If a robot's elbow overruns its range, a block on the lower arm strikes this part, which stands out of the elbow housing.

Datum: the face of the housing's boss.
- Boss: cast aluminium, yield about 180 MPa, 52 mm across and 90 mm deep. It will be bored to suit. A punch can reach the part from behind.
- A bought urethane roller, 24 mm bore and 40 mm long, sits over the projecting end.
- The block strikes between 27 and 40 mm above the face.
- The drive's peak pushes with 10.3 kN; the forearm's weight can add 3.3 kN.
- A runaway brings 215 J. The part may be spent in taking it, but must not snap or spoil the boss.
- 400 a year, plus spares.

A hard pin would snap, so this one is meant to bend. It is turned from normalised C45 bar, 24 mm across to suit the roller.

The drive's 10.3 kN acts on a 33.5 mm lever and gives 10,300 × 33.5 / 1,357 = 254 MPa, under the yield of about 305 MPa. With the forearm's weight as well it is 336 MPa, so the skin may take a slight set. I accept that.

In a runaway, at a flow stress of some 550 MPa, it bends with 24³/6 × 550 = 1.27 kNm, or 38 kN at the block. Twelve degrees then absorb about 265 J.

The seat must outlast this. At 80 mm deep the boss's edge sees about 130 MPa; at 60 mm it would see some 190 MPa and yield. So the pin is 120 mm long, 80 in and 40 out.

It is 0.04 mm oversize for a press fit, with 1 mm chamfers to start it. A spent pin is knocked out from behind.

The model, in build123d:

```python
"""Elbow buffer pin. Its inner end lies on z = 0, the face of the housing's boss at z = 80, and the roller's end points up."""

import math
from typing import NamedTuple
from build123d import *

def polar(radius, angle, at=(0, 0)):
    return (at[0] + radius * math.cos(math.radians(angle)), at[1] + radius * math.sin(math.radians(angle)))


G18 = 9.728  # ISO 228 G1/8
PITCH = {3: 0.5, 4: 0.7, 5: 0.8, 6: 1, 8: 1.25, 10: 1.5, 12: 1.75, 16: 2, G18: 0.907}
DRILL_POINT, RUN_OUT, REAM_RUN_OUT, LEAD = 140, 3, 1, 0.5
TIGHT = 0.02
ELBOW_PIN_D = 24
ELBOW_STOP = (80, 40)
CUT = Mode.SUBTRACT


def level(axis, w):
    """The sketch plane square to an axis at w. Its u, v are y, z on "X"; x, z on "Y"; x, y on "Z". A slanted axis is a Plane."""
    if isinstance(axis, Plane):
        return axis.offset(w)
    return {"X": Plane.YZ.offset(w), "Y": Plane.XZ.offset(-w), "Z": Plane.XY.offset(w)}[axis]


def spot(axis, at, w):
    return level(axis, w).from_local_coords((at[0], at[1], 0))


def way(axis, a=0, b=1):
    """The direction from level a to level b."""
    return (level(axis, b).origin - level(axis, a).origin).normalized()


def tangents(outline):
    """For each corner circle of an outline, the points where the edge meets and leaves it."""
    lines = []
    for (u0, v0, r0), (u1, v1, r1) in zip(outline, outline[1:] + outline[:1]):
        a = math.atan2(v1 - v0, u1 - u0) - math.acos((r0 - r1) / math.hypot(u1 - u0, v1 - v0))
        lines.append((polar(r0, math.degrees(a), (u0, v0)), polar(r1, math.degrees(a), (u1, v1))))
    return [(lines[k - 1][1], lines[k][0]) for k in range(len(outline))]


def sketch(outline, plane=Plane.XY):
    if len(outline) == 1:
        u, v, r = outline[0]
        return plane * Face(Wire.make_circle(r, Plane((u, v, 0))))
    edges, ends = [], tangents(outline)
    for (u, v, r), (meets, leaves), (onward, _) in zip(outline, ends, ends[1:] + ends[:1]):
        if math.dist(meets, leaves) > 1e-6:
            a, b = (math.degrees(math.atan2(p[1] - v, p[0] - u)) for p in (meets, leaves))
            half = (b - a) % 360 / 2 if r > 0 else -((a - b) % 360) / 2
            edges.append(Edge.make_three_point_arc(meets, polar(abs(r), a + half, (u, v)), leaves))
        edges.append(Edge.make_line(leaves, onward))
    return plane * Face(Wire(edges))


def pad(axis, outline, a, b, mode=Mode.ADD):
    """Extrudes an outline from level a to level b."""
    return extrude(sketch(outline, level(axis, a)), abs(b - a), dir=way(axis, a, b), mode=mode)


def half_section(axis, profile, at):
    plane = Plane(spot(axis, at, 0), x_dir=level(axis, 0).x_dir, z_dir=level(axis, 0).x_dir.cross(way(axis)))
    corners = []
    for before, here, after in zip(profile[-1:] + profile[:-1], profile, profile[1:] + profile[:1]):
        tip = Vector(here[:2])
        back, on = ((Vector(p[:2]) - tip).normalized() for p in (before, after))
        half, r = math.radians(back.get_angle(on)) / 2, here[2] if len(here) > 2 else 0
        corners.append([tip + back * (r / math.tan(half)), tip + (back + on).normalized() * (r / math.sin(half) - r), tip + on * (r / math.tan(half))] if r else [tip])
    edges = []
    for here, after in zip(corners, corners[1:] + corners[:1]):
        if len(here) > 1:
            edges.append(Edge.make_three_point_arc(*here))
        edges.append(Edge.make_line(here[-1], after[0]))
    return plane * Face(Wire(edges))


def turned(axis, profile, at=(0, 0), mode=Mode.ADD):
    """Revolves a profile of (radius, level) or (radius, level, blend) about an axis through at."""
    return revolve(half_section(axis, profile, at), Axis(spot(axis, at, 0), way(axis)), mode=mode)


def steps(rows, lead=0.0):
    """The profile of a stepped shaft or bore: rows of (d, from, to), rising. A lead breaks a shaft's outer corners if positive, a bore's if negative."""
    points = [(d / 2, w) for d, a, b in rows for w in (a, b)]
    if not lead:
        return points
    profile, beyond = [], -math.copysign(math.inf, lead)
    for k, (r, w) in enumerate(points):
        side = 1 if k % 2 else -1
        other = points[k + side][0] if 0 <= k + side < len(points) else beyond
        broken = (r - other) / lead > 1.5
        profile += [(r, w - side * abs(lead)), (r - lead, w)][::side] if broken else [(r, w)]
    return profile


class Round(NamedTuple):
    """A turned piece about z: its outside and its bore as rows of (d, from, to), and the lead-in at every edge. waist: the diameter between two flanges, and its blend into them; root: the radius at the foot of a shoulder."""
    outside: list
    bore: list = []
    lead: float = 0.5
    waist: tuple = (0, 0)
    root: float = 0

    def profile(self):
        inner = steps(self.bore, -self.lead) or [(0, self.outside[0][1]), (0, self.outside[-1][2])]
        feet = [(min(d, onward) / 2, w) for (d, _, w), (onward, _, _) in zip(self.outside, self.outside[1:])]
        return [(r, w, self.waist[1] * near(2 * r, self.waist[0]) + self.root * ((r, w) in feet)) for r, w in steps(self.outside, self.lead)] + inner[::-1]


class Pocket(NamedTuple):
    """All that lies inside an outline is milled away from top to floor."""
    name: str
    axis: object
    outline: list
    top: float
    floor: float
    band: float = math.inf  # the metal reaches only this far in from the outline


class Drilled(NamedTuple):
    name: str
    axis: object
    places: list
    d: float
    top: float
    floor: float
    reamed: bool = False


class Tapped(NamedTuple):
    """The thread reaches floor, and the tap drill RUN_OUT pitches further."""
    name: str
    axis: object
    places: list
    d: float
    top: float
    floor: float


def tap_drill(d):
    return round(d - PITCH[d] + 0.01, 1)


def ream_drill(d):
    return round(d) - (0.2 if d < 13 else 0.5)


def cut_profile(cut):
    """The section of a round cut, as (radius, depth)."""
    r, deep, cone = cut.d / 2, abs(cut.floor - cut.top), math.tan(math.radians(90 - DRILL_POINT / 2))
    if isinstance(cut, Tapped):
        core, end = tap_drill(cut.d) / 2, deep + RUN_OUT * PITCH[cut.d]
        return [(0, 0), (r, 0), (r, deep), (core, deep), (core, end), (0, end + core * cone)]
    if isinstance(cut, Drilled) and cut.reamed:
        core, end = ream_drill(cut.d) / 2, deep + REAM_RUN_OUT
        return [(0, 0), (r, 0), (r, deep), (core, deep), (core, end), (0, end + core * cone)]
    if isinstance(cut, Drilled):
        return [(0, 0), (r, 0), (r, deep), (0, deep + r * cone)]
    if cut.spigot:
        return [(r, 0), (r, deep), (cut.spigot / 2, deep), *([(cut.spigot / 2, LEAD), (cut.spigot / 2 - LEAD, 0)] if cut.fit else [(cut.spigot / 2, 0)])]
    return [(0, 0), *([(r + LEAD, 0), (r, LEAD)] if cut.fit else [(r, 0)]), (r, deep), (0, deep)]


def machine(cuts):
    """Takes seats, pockets and holes out of the part that is being built."""
    for cut in cuts:
        if isinstance(cut, Pocket):
            pad(cut.axis, cut.outline, cut.top, cut.floor, CUT)
            continue
        profile = [(r, cut.top + math.copysign(deep, cut.floor - cut.top)) for r, deep in cut_profile(cut)]
        add([Solid.revolve(half_section(cut.axis, profile, at), 360, Axis(spot(cut.axis, at, 0), way(cut.axis))) for at in cut.places], mode=CUT)


def near(a, b, within=0.01):
    return abs(a - b) < within


ELBOW_PIN = Round([(ELBOW_PIN_D + 2 * TIGHT, 0, sum(ELBOW_STOP))], [], 1)
shape = ELBOW_PIN
cuts = ()

with BuildPart() as piece:
    turned("Z", shape.profile())
    machine(cuts)

result = piece.part
```
